Base of a sheet-metal housing round a tube furnace and its console. Coordinates (x,y) in mm from the middle of the housing's lower front edge, right and back.

- Welded walls surround it, 646 x 627 inside.
- Frame rails 560 apart, their inner edges at x -295 and 265, carry it: M6 at (±310,100), (±310,260), (±310,540).
- Furnace casing, 45 kg, on two bearers: M5 at (±155,250), (±155,550).
- 120 mm fans below at (±70,520), M4 on 105 squares.
- M4: heat shield (0,193.5), (±260,193.5); hose bracket (190,289), (240,289); busbar guide (145,586), (215,586).
- M3: cable clips (-183,260), (-183,400), (-183,540), (-140,607), (0,607); thermostat (-118,330), (-92,330).
- Bare busbars, 20 x 3, pass at (160,610), (200,610).
- 12 mm grommet holes: (-225,100), (-175,75), (-130,130), (-60,110), (-30,110); also x 2, 128.5, 215 at y 85, 130.
- Before the shield, 50 m³/h enters left of x -15 and leaves right of it.
- 20 yearly.

The furnace casing, fans, heat shield and hose bracket are all screwed to this plate, so it is 3 mm DC01, twice the thickness of the front wall's sheet. An M4 thread then has four turns in the plate itself. Fifteen M4 and seven M3 holes are tapped directly, with no nuts to hold from behind.

The thickness also carries the furnace. Each bearer brings about 220 N, up to 140 mm from a rail: 31 N m. Beside a fan opening and the air slots about 450 mm of plate width remains, which gives 31 / 0.68 cm³ = 46 MPa, before counting the welded walls' help.

The fan openings are 115 mm, so the 120 mm frames seat all round. The busbars share one 84 x 22 mm opening, which leaves 9.5 mm or more round bare copper.

Sixteen slots of 60 x 6 mm on the left let air into the console, and eight on the right let it out. At 50 m³/h the eight pass about 5 m/s.

The plate is laser-cut flat, and coated once the housing is welded.

The model, in build123d:

```python
"""Housing floor."""

from build123d import *

RIGHT = Vector(1, 0, 0)
BACK = Vector(0, 1, 0)
FRONT = -BACK
CUT = Mode.SUBTRACT
CLEAR = {3: 3.4, 4: 4.5, 5: 5.5, 6: 6.6, 8: 9}
CLIP_REACH = 8


def grid(us, vs):
    return [(u, v) for u in us for v in vs]


def corners(width, height):
    return grid((-width / 2, width / 2), (-height / 2, height / 2))


def row(count, pitch):
    return [(k - (count - 1) / 2) * pitch for k in range(count)]


def shifted(spots, du, dv):
    return [(u + du, v + dv) for u, v in spots]


LENGTH, DEPTH = 1500, 800
CELL = 30
STEP_X = 850
MID_Y = DEPTH / 2
SHEET = 1.5
PANEL_GAP = 0.5
BUSH_D = 12
HOUSING_W = LENGTH - STEP_X
HOUSING_D = 630
CONSOLE_D = 180
SIDE_T = 2
HEARTH_T = 3
INNER_W = HOUSING_W - 2 * SIDE_T
HEARTH_SCREWS = grid(row(2, HOUSING_W - CELL), (100, 260, 540))
SHIELD_Y = CONSOLE_D - PANEL_GAP
SHIELD_SCREWS = grid(row(3, 260), (14,))
FAN_X = row(2, 140)
FAN_Y = 520
FAN_W = 120
FAN_HOLES = corners(105, 105)
METER_X = (2, 128.5, 255)
HOSE_BRACKET = (215, 275)
HOSE_BRACKET_SCREWS = grid(row(2, 50), (14,))
THERMOSTAT_SCREWS = grid(row(2, 26), (0,))
HOSE_BUSHES = [grid((min(x, HOSE_BRACKET[0]),), (85, 130)) for x in METER_X]  # to and from each meter
CABLE_BUSHES = {"probe": (-225, 100), "screen": (-175, 75), "blower": (-130, 130), "selector": (-60, 110), "detector": (-30, 110)}
FLOOR_BUSHES = [*CABLE_BUSHES.values(), *(spot for pair in HOSE_BUSHES for spot in pair)]
CONSOLE_INLETS = shifted(grid(row(4, 68), (42, 54, 152, 164)), -156, 0)  # the cabinet's cool air rises past the screen to the roof
CONSOLE_VENTS = shifted(grid(row(8, 12), (0,)), 65, 120)  # the exhaust draws it down past the contacts and then the hoses
CUT_OUT_AT = (-105, 330)  # under the floor, beside a bearer
FLOOR_SADDLES = {  # x, y and the way the cable runs
    **{f"hearth {k}": (-175, y, FRONT) for k, y in enumerate((540, 400, 260), 1)},
    **{f"rear {k}": (x - FAN_W / 2 - 10, 615, RIGHT) for k, x in enumerate(FAN_X, 1)},
}
FLOOR_SADDLE_SCREWS = [(x + CLIP_REACH * way.Y, y - CLIP_REACH * way.X) for x, y, way in FLOOR_SADDLES.values()]
VENT_SLOT = (60, 6)
ROOM_W = 180
HOT_T = 40
BACKING_SIDE = 60
HOT_W = ROOM_W + 2 * HOT_T
LINING_W = HOT_W + 2 * BACKING_SIDE
BEARER_X = row(2, 310)
BEARER_Y = row(2, 300)
BAR_X = (160, 200)
BAR_Y = LINING_W / 2 + 20
BAR_GUIDE = (sum(BAR_X) / 2, MID_Y + BAR_Y)
BAR_GUIDE_SCREWS = grid(row(2, 70), (-24,))


def block(x0, x1, y0, y1, z0, z1, mode=Mode.ADD):
    with Locations(((x0 + x1) / 2, (y0 + y1) / 2, (z0 + z1) / 2)):
        Box(abs(x1 - x0), abs(y1 - y0), abs(z1 - z0), mode=mode)


def rounds(d, z0, z1, spots=((0, 0),), plane=Plane.XY, mode=Mode.ADD):
    """Cylinders square to the plane, from z0 to z1."""
    with BuildSketch(plane.offset(z0)) as sketch:
        with Locations(*spots):
            Circle(d / 2)
    extrude(sketch.sketch, z1 - z0, plane.z_dir, mode=mode)


def holes(d, z0, z1, spots=((0, 0),), plane=Plane.XY):
    rounds(d, z0, z1, spots, plane, CUT)


def pads(width, height, z0, z1, radius=0, spots=((0, 0),), plane=Plane.XY, mode=Mode.ADD):
    """Rectangles with round corners; with a radius of half the shorter side, slots."""
    with BuildSketch(plane.offset(z0)) as sketch:
        with Locations(*spots):
            if 2 * radius == min(width, height):
                SlotOverall(max(width, height), 2 * radius, rotation=90 * (height > width))
            elif radius:
                RectangleRounded(width, height, radius)
            else:
                Rectangle(width, height)
    extrude(sketch.sketch, z1 - z0, plane.z_dir, mode=mode)


def pockets(width, height, z0, z1, radius=0, spots=((0, 0),), plane=Plane.XY):
    pads(width, height, z0, z1, radius, spots, plane, CUT)


with BuildPart() as floor:
    block(-INNER_W / 2, INNER_W / 2, SHEET, HOUSING_D - SHEET, 0, HEARTH_T)
    holes(CLEAR[6], 0, HEARTH_T, HEARTH_SCREWS)
    holes(CLEAR[5], 0, HEARTH_T, [(x, MID_Y + y) for x, y in grid(BEARER_X, BEARER_Y)])
    holes(FAN_W - 5, 0, HEARTH_T, grid(FAN_X, (FAN_Y,)))
    holes(4, 0, HEARTH_T, [(x + u, FAN_Y + v) for x in FAN_X for u, v in FAN_HOLES])
    holes(4, 0, HEARTH_T, [(x, SHIELD_Y + y) for x, y in SHIELD_SCREWS])
    holes(BUSH_D, 0, HEARTH_T, FLOOR_BUSHES)
    holes(4, 0, HEARTH_T, shifted(HOSE_BRACKET_SCREWS, *HOSE_BRACKET))
    pockets(84, 22, 0, HEARTH_T, 11, [BAR_GUIDE])
    holes(4, 0, HEARTH_T, shifted(BAR_GUIDE_SCREWS, *BAR_GUIDE))
    holes(3, 0, HEARTH_T, FLOOR_SADDLE_SCREWS + shifted(THERMOSTAT_SCREWS, *CUT_OUT_AT))
    pockets(*VENT_SLOT, 0, HEARTH_T, VENT_SLOT[1] / 2, CONSOLE_INLETS)
    pockets(*reversed(VENT_SLOT), 0, HEARTH_T, VENT_SLOT[1] / 2, CONSOLE_VENTS)

result = floor.part
```
